All leads of a fire monitor meet on one circuit board, which needs a watertight housing. In mm: x across and y up from the centre, z out from the back.
- Behind: a plate 115 × 62, corner radius 6, with M4 screws on 103 × 50 that reach 6 in.
- In front: a lid and flat gasket of the same outline, with M4 screws on the same pattern that reach 7 in.
- Board: 88 × 46 × 1.6, M3 screws on 81 × 22, with soldered pins underneath.
- M12 × 1.5 glands, hexagon 15, at z 33: three on top at x 24, 0 and -24; four below at x 36, 12, -12 and -36.
- M20 × 1 socket in the side at -x, at z 32.
- IP67, and knocks from hoses.
- 300 a year, so no costly tooling.

Three hundred boxes don't pay for a casting die, and seven glands plus a socket need solid threads, so the box is milled from an aluminium block and painted.

It is 48 deep, which keeps the gland hexagons below the lid's face. The walls are 4 thick and tapped right through. The opening is cut across its corners, and the four posts left there hold the screws for plate and lid. None of those holes reaches the inside, so the gasket has only one plain edge to seal.

The board lies on two ledges at z 10, at its ends, where its M3 screws have holes 5.5 deep. Between them a well 72 wide goes down to a 3 mm floor and leaves 7 mm for the soldered pins. The inside corners have radii of 8, so a stout cutter can reach the full depth.

CAD program (CadQuery, mm):

```python
"""Junction box."""

import cadquery as cq

BOX_L, BOX_H, BOX_DEEP, BOX_WALL, BOX_FLOOR, BOX_R = 115, 62, 48, 4, 3, 6
BOX_SCREWS = (BOX_L - 2 * BOX_R, BOX_H - 2 * BOX_R)
LEDGE_X, LEDGE_Z = 36, 10
TOP_GLANDS, BOTTOM_GLANDS, GLAND_Z, SOCKET_Z = (24, 0, -24), (36, 12, -12, -36), 33, 32
BOARD_SCREWS = (81, 22)


def box_well():
    """The room under the board, between its two ledges."""
    return (
        cq.Workplane("XY", origin=(0, 0, BOX_FLOOR))
        .rect(2 * LEDGE_X, BOX_H - 2 * BOX_WALL)
        .extrude(LEDGE_Z)
        .edges("|Z")
        .fillet(8)
    )


def box_opening():
    """The junction box's room, between its four screw posts."""
    return (
        cq.Workplane("XY", origin=(0, 0, LEDGE_Z))
        .rect(BOX_L - 2 * BOX_WALL, BOX_H - 2 * BOX_WALL)
        .extrude(BOX_DEEP)
        .edges("|Z")
        .chamfer(11.5)
        .edges("|Z")
        .fillet(8)
    )


def screw_holes(z, spacing, diameter, depth):
    return (
        cq.Workplane("XY", origin=(0, 0, z))
        .rarray(*spacing, 2, 2)
        .circle(diameter / 2)
        .extrude(depth)
    )


def gland_holes(side, row):
    return (
        cq.Workplane("XZ", origin=(0, side * BOX_H / 2, 0))
        .pushPoints([(x, GLAND_Z) for x in row])
        .circle(12 / 2)
        .extrude(side * (BOX_WALL + 1))
    )


socket_hole = (
    cq.Workplane("YZ", origin=(-BOX_L / 2, 0, SOCKET_Z))
    .circle(20 / 2)
    .extrude(BOX_WALL + 1)
)

box = (
    cq.Workplane("XY")
    .rect(BOX_L, BOX_H)
    .extrude(BOX_DEEP)
    .edges("|Z")
    .fillet(BOX_R)
    .cut(box_opening())
    .cut(box_well())
    .cut(screw_holes(0, BOX_SCREWS, 4, 10))
    .cut(screw_holes(BOX_DEEP, BOX_SCREWS, 4, -10))
    .cut(screw_holes(LEDGE_Z, BOARD_SCREWS, 3, -5.5))
    .cut(gland_holes(1, TOP_GLANDS))
    .cut(gland_holes(-1, BOTTOM_GLANDS))
    .cut(socket_hole)
)

result = box
```
